- Floor plate of a six-legged motion platform; its weight steadies it. Five a year.
- Datum: centre, x right, y back.
- Leg flanges on top: pairs at −30°, 90°, 210°, 334 out, 58 to each side. Each: pilot Ø23.9 × 5, M6 on 30 square, Ø3 pin 4 proud, 17.5 inward, turned 22° from the pair's midline toward its own side. Push 1005 N, pull 844 N.
- Castors below: 335 out, every 60° from −90°; plates 60 square, M6 on 48, screws 8 deep.
- Control box at (−50, −15), turned 30°. In its axes: M3 at x 0, ±76, y −50, 36; M4 at (−161, 32), (−125, 32), (−173, −65), (−131.6, −96), (−173.6, −96), (−199, −85), the last for the 230 V supply's earth lug, Ø8; M12 × 1.5 gland from below at (76, 108).
- Valve block at (111, 90), turned 20°: M4 on 47 × 133.
- Inlet valve: M3 at (−170, 164), (−170, 192).
- Lead clips below: M5 at (−85.5, ±56), (−146, −276), (−168, −314).

The flanges reach past radius 360, so I make the disc Ø750. It is 6061-T6, 15 thick, which gives the flange bolts long threads in aluminium. A laser-cut blank is routed and drilled; five a year justify no casting pattern.

Weight is wanted here, so the pockets underneath are only 8 deep: seven of Ø185, one central and six on radius 195. They take out 4 kg and leave 13.7 kg. They end at radius 287.5, inside the castor plates and flanges, which therefore bear on the full 15. The webs between the outer pockets are 10 wide, and the two inner clips sit where the pockets leave full thickness.

Over the pockets 7 remains, enough thread for the M3 and M4 screws and the gland. The castor and clip threads are blind, 9.5 deep, so the deck stays closed above them. The pilot holes are Ø24 and go right through. One Ø3.2 × 5 pin hole per flange fixes which way it faces.

The disc is painted, and paint under the earth lug could cut it off from earth. So I have a spot of Ø10 round the lug's M4 hole, and its thread, masked before painting: the Ø8 lug then bears on bare aluminium, with 1 to spare all round.

The part in FreeCAD (millimetres):

```python
"""Base disc."""

import FreeCAD as App
import Part
from FreeCAD import Vector
from math import cos, radians, sin

base_d = 750
disc_t = 15
disc_edge = 0.5
castor_ring = 335
castor_holes = 48
castor_tap = 9.5
castor_angles = range(-90, 270, 60)  # one under each pair of feet and one between
pocket_depth, pocket_d, pocket_ring, pocket_count = 8, 185, 195, 6  # pockets under the base
pair_angles = (-90, 30, 150)  # of the upper pairs; the lower ones lie between them
low_r, low_half, low_turn = 334, 58, 22  # lower flanges: out from the centre, to each side, turned toward the leg
bolt_square = 30
pilot_d = 24
pin_x = 17.5
pin_hole = 3.2
pin_depth = 5
bank_at, bank_turn = (111, 90), 20
manifold_screws = (47, 133)
inlet_at = (-178, 178)
inlet_turn = 90
inlet_screws = ((-14, -8), (14, -8))
box_at, box_turn = (-50, -15), 30
board_screws = [(x, y) for x in (-76, 0, 76) for y in (-50, 36)]
notch_count = 20
notch_pitch = 8
notch_xs = [((notch_count - 1) / 2 - k) * notch_pitch for k in range(notch_count)]
notch_of = {"stop": 0, 2: 1, 3: 2, 4: 3, "coils": 4, 5: 16, "inlet": 17, 1: 18, 6: 19}  # numbers are the legs' sensors
supply_x = -143
supply_y = -25
supply_l = 104
supply_ears = ((-18, 57), (18, 57), (-30, -40))
terminal_l = 14
mains_x = -9.6
hood_ears = 42
hood_ear_y = -33
earth_at = (-56, -60)  # masked before painting: a spot of 10 round this hole, and its thread, stay bare
gland_y = 108
gland_thread = 12
clip_places = ((112, 150, 0), (112, 210, 0), (312, 240, -30), (356, 240, -30))  # radius, angle and turn; the last two midway between two castors
clip_x = 11.5
Z = Vector(0, 0, 1)


def polar(r, angle, side=0):
    a = radians(angle)
    return Vector(r * cos(a) - side * sin(a), r * sin(a) + side * cos(a), 0)


def located(at, turn=0):
    return App.Placement(at, App.Rotation(Z, turn))


def point(place, x=0, y=0):
    return place.multVec(Vector(x, y, 0))


def grid(w, h=None):
    return [(x * w / 2, y * (h or w) / 2) for x, y in ((1, 1), (-1, 1), (-1, -1), (1, -1))]


sides = [(angle, side) for angle in pair_angles for side in (-1, 1)]
low_plan = [located(polar(low_r, a + 60 * s, -s * low_half), a + 60 * s + 180 + s * low_turn) for a, s in sides]
box_plan = located(Vector(*box_at), box_turn)
bank_plan = located(Vector(*bank_at), bank_turn)
supply_plan = box_plan * located(Vector(supply_x, supply_y, 0))
inlet_plan = located(Vector(*inlet_at), inlet_turn)
hood_plan = supply_plan * located(Vector(mains_x, terminal_l - supply_l / 2, 0))
castor_plan = [located(polar(castor_ring, a), a) for a in castor_angles]
clip_plan = [located(polar(r, a), turn) for r, a, turn in clip_places]
pocket_places = [Vector()] + [polar(pocket_ring, 360 / pocket_count * k) for k in range(pocket_count)]
low_bolts = [point(place, *at) for place in low_plan for at in grid(bolt_square)]
low_pins = [point(place, pin_x) for place in low_plan]
castor_bolts = [point(place, *at) for place in castor_plan for at in grid(castor_holes)]
clip_bolts = [point(place, clip_x) for place in clip_plan]
under_threads = {6: castor_bolts, 5: clip_bolts}
box_bolts = [point(box_plan, *at) for at in board_screws]
bank_bolts = [point(bank_plan, *at) for at in grid(*manifold_screws)]
inlet_bolts = [point(inlet_plan, *at) for at in inlet_screws]
ear_bolts = [point(supply_plan, *at) for at in supply_ears]
hood_screws = [(s * hood_ears / 2, hood_ear_y) for s in (-1, 1)]
hood_bolts, earth_bolt = [point(hood_plan, *at) for at in hood_screws], point(supply_plan, *earth_at)
gland_at = point(box_plan, notch_xs[notch_of["stop"]], gland_y)
deck_threads = {6: low_bolts, 4: bank_bolts + ear_bolts + hood_bolts + [earth_bolt], 3: box_bolts + inlet_bolts, gland_thread: [gland_at]}

disc = Part.makeCylinder(base_d / 2, disc_t)
disc = disc.makeChamfer(disc_edge, [e for e in disc.Edges if isinstance(e.Curve, Part.Circle)])

cuts = [Part.makeCylinder(pocket_d / 2, pocket_depth, at) for at in pocket_places]
for place in low_plan:
    cuts.append(Part.makeCylinder(pilot_d / 2, disc_t, place.Base))
    cuts.append(Part.makeCone(pilot_d / 2, pilot_d / 2 + disc_edge, disc_edge, place.Base + Z * (disc_t - disc_edge)))
for at in low_pins:
    cuts.append(Part.makeCylinder(pin_hole / 2, pin_depth, at + Z * (disc_t - pin_depth)))
for size, places in under_threads.items():
    cuts += [Part.makeCylinder(size / 2, castor_tap, at) for at in places]
for size, places in deck_threads.items():
    cuts += [Part.makeCylinder(size / 2, disc_t, at) for at in places]

result = disc.cut(cuts).removeSplitter()
Part.show(result)
```
